- The side rail of a walk-behind transplanter, one on each flank. It shields the drive wheel and bridges the front and rear frames.
- Datum: the outer mouth of the front socket, measured along the rail.
- Sockets: 39 mm square inside. The front one covers 0 to 80 mm, the rear one 625 to 705 mm.
- Each socket has a 9 mm cross hole for an M8 bolt, at 60 and at 645 mm.
- A plug closes each outer mouth and reaches 10 mm in.
- The rail goes in lengthways through a socket, after the two frames have been joined.
- Worst load: a gatepost, 1,000 N sideways at mid-span.
- Yearly need: 400. Mud, stones and hose water.

Since the rail must slide through a 39 mm square socket, a 38 mm round tube fits with 0.5 mm a side and has no edges to catch on crops or clothes. It is sawn from S235 tube with a 2 mm wall.

Between the sockets 545 mm is free. A 1,000 N knock in the middle gives 1,000 x 545 / 4 = 136 N m. On 1,934 mm³ that is 70 MPa, well under yield.

The tube is 679 mm long and runs from 13 to 692 mm, so 3 mm stays free before each plug. Two 9 mm cross holes match the sockets. Each lies 47 mm from its end, so the piece is symmetrical: one part fits both flanks, either way round.

CAD program (build123d, mm):

```python
"""Bumper tube. It lies along z, which points to the rear; z = 0 is 25 mm behind the outer mouth of the front socket."""

import math
from build123d import *

V = Vector
ORIGIN = V(0, 0)


def polar(r, a):
    return V(r * math.cos(math.radians(a)), r * math.sin(math.radians(a)))


BUMPER_D = 38
BUMPER_L = 680
SOCKET_BOLTS = (20, 60)


def disc(d, centre=ORIGIN):
    return Face(Wire.make_circle(d / 2, Plane(centre)))


def prism(sketch, z0, z1, mode=Mode.ADD, taper=0):
    extrude(Pos(0, 0, z0) * sketch, amount=z1 - z0, mode=mode, taper=taper)


def window(*sketches):
    for sketch in sketches:
        prism(sketch, -1500, 1500, Mode.SUBTRACT)


def bores(d, *centres):
    window(*(disc(d, V(c)) for c in centres or [ORIGIN]))


def rod(d, z0, z1, bore=0):
    prism(disc(d), z0, z1)
    if bore:
        bores(bore)


def drilled(d, start, way, depth):
    extrude(Plane(start, z_dir=way) * disc(d), amount=depth, mode=Mode.SUBTRACT)


def cross_holes(d, *heights, a=0):
    for z in heights:
        drilled(d, polar(-100, a) + V(0, 0, z), polar(1, a), 200)


with BuildPart() as p:
    rod(BUMPER_D, -12, BUMPER_L - 13, BUMPER_D - 4)
    cross_holes(9, SOCKET_BOLTS[1] - 25, BUMPER_L - SOCKET_BOLTS[1], a=90)

result = p.part
```
